This box joins the cables of a robot arm's shoulder motor and position sensor to the one from the hull. It stands on a base plate beside the shoulder gearbox. Datum: the base's top; x runs rearward from the first fixing hole, y outward from the gearbox.

- Two tapped M6 holes in the base, at x 0 and 19, y 30.
- Everything stays beyond y = 0; the gearbox is right behind.
- A bolt head, 13 mm across and 8 high, stands at x 36, y 36.
- Inside: a terminal block, 44 x 18 x 14 high, with two M4 threads in its underside, 28 apart.
- Three cables, up to 7 mm thick, come from the rear through M12 glands.
- A flat lid on a 2 mm foam gasket, squeezed to 1.4, closes it.
- It is fitted, removed and opened with the gearbox in place, and gets wiped down.
- Ten a year.

With the gearbox behind it, the box can only open outward and be screwed down from above. So it is a tray on its edge, 78 wide, 104 high and 19 deep, with a foot 8 mm thick that stands out in front under the screwdriver. The foot is 37 mm long and stops 1.5 mm short of the bolt head.

I mill it from 6061-T6 plate. At ten a year that beats any mould, and foot, walls and lid post come out in one piece with no seam to leak.

The room is 16 mm deep, over a back wall of 3 mm. The terminal block's screws are countersunk into that wall from behind, as nothing may stick out there. The rear wall is 6 mm, thicker than the 4 mm at the front and top, for the three gland threads.

One M5 screw in a central post holds the lid. The post stands 1.4 mm above the rim, so it sets the gasket's squeeze however hard the screw is turned.

Three screw holes lead into the room past the gasket: the lid's, which lies inside it, and the terminal block's two. Left bare, they would let in water when the box is wiped down. So the lid's screw has a bonded sealing washer under its head; at 1 mm thick, it leaves the screw 6 of its 7 mm of thread in the post. The other two get neutral-cure silicone under their heads, which gives off no acid to eat the terminals. That is done on the bench, as the gearbox hides these heads later, and again whenever the screws have been out.

The part in FreeCAD (millimetres):

```python
"""Junction box. It opens outward, along z, and is screwed down from above by its foot. The post sets the squeeze of the gasket.
y is the height over the base's top; x = 0 lies 30 to the rear of the first fixing hole, and z = 0, the box's back, at the brief's y = 1."""

import math
import FreeCAD as App
import Part
from FreeCAD import Vector

PITCH = {2: 0.4, 3: 0.5, 4: 0.7, 5: 0.8, 6: 1, 8: 1.25, 10: 1.5, 12: 1.5, 16: 1.5, 20: 1.5, 25: 1.5}
CLEAR = {2: 2.4, 3: 3.4, 4: 4.5, 5: 5.5, 6: 6.6, 8: 9, 10: 11}
JUNCTION = (78, 104, 19)
JUNCTION_WALL = 3
JUNCTION_POST = (4, 52)
JUNCTION_GLANDS = (28, 52, 80)
GLAND_Z = 10
BOX_LID_LOW = 15
BOX_GASKET_FITTED = 1.4
JUNCTION_FOOT, JUNCTION_SCREWS, TERMINALS_AT, TERMINAL_SCREWS = (37, 8, 37), [(-30, 29), (-11, 29)], (-2, 80), (-14, 14)  # foot: long, high, how far out


def oblong(x0, x1, y0, y1, radii, start, end):
    """A block between two heights, with its upright edges rounded, anticlockwise from (x0, y0)."""
    r0, r1, r2, r3 = radii
    centres = [(x0 + r0, y0 + r0), (x1 - r1, y0 + r1), (x1 - r2, y1 - r2), (x0 + r3, y1 - r3)]
    arcs = []
    for i, ((x, y), r) in enumerate(zip(centres, radii)):
        angles = [math.radians(180 + 90 * i + a) for a in (0, 45, 90)]
        arcs.append([Vector(x + r * math.cos(a), y + r * math.sin(a), start) for a in angles])
    edges = []
    for arc, following in zip(arcs, arcs[1:] + arcs[:1]):
        edges.append(Part.Arc(*arc).toShape())
        edges.append(Part.LineSegment(arc[2], following[0]).toShape())
    return Part.Face(Part.Wire(edges)).extrude(Vector(0, 0, end - start))


def tapped(place, way, m, grip):
    """Blind thread for a screw that goes grip deep, with the tap's and the drill's run-out."""
    thread, core = grip + 1.5 * PITCH[m], (m - PITCH[m]) / 2
    return [Part.makeCylinder(m / 2, thread, place, way),
            Part.makeCylinder(core, thread + 2 * PITCH[m], place, way)]


def sunk(place, way, m, depth):
    """Clearance hole for an ISO 10642 head."""
    return [Part.makeCone(1.12 * m, CLEAR[m] / 2, 1.12 * m - CLEAR[m] / 2, place, way),
            Part.makeCylinder(CLEAR[m] / 2, depth, place, way)]


(w, h, t), (foot_l, foot_h, foot_out) = JUNCTION, JUNCTION_FOOT

body = oblong(-w / 2, w / 2, 0, h, (2, 2, 5, 12), 0, t)
foot = oblong(-w / 2, foot_l - w / 2, 0, foot_h, (2, 2, 2, 2), t, foot_out)
room = oblong(4 - w / 2, w / 2 - 6, BOX_LID_LOW + 4, h - 4, (7, 7, 7, 8), JUNCTION_WALL, t)
post = Part.makeCylinder(6, t + BOX_GASKET_FITTED - JUNCTION_WALL, Vector(*JUNCTION_POST, JUNCTION_WALL))
box = body.fuse(foot).removeSplitter().cut(room).fuse(post).removeSplitter()

tools = tapped(Vector(*JUNCTION_POST, t + BOX_GASKET_FITTED), Vector(0, 0, -1), 5, 7)  # the lid's screw has a sealing washer under its head
for x, z in JUNCTION_SCREWS:
    tools.append(Part.makeCylinder(CLEAR[6] / 2, foot_h, Vector(x, 0, z), Vector(0, 1, 0)))
for x in TERMINAL_SCREWS:
    tools += sunk(Vector(TERMINALS_AT[0] + x, TERMINALS_AT[1], 0), Vector(0, 0, 1), 4, JUNCTION_WALL)  # silicone under these heads seals the room
for y in JUNCTION_GLANDS:
    tools.append(Part.makeCylinder(6, 8, Vector(w / 2, y, GLAND_Z), Vector(-1, 0, 0)))
for tool in tools:
    box = box.cut(tool)

result = box.removeSplitter()
Part.show(result)
```
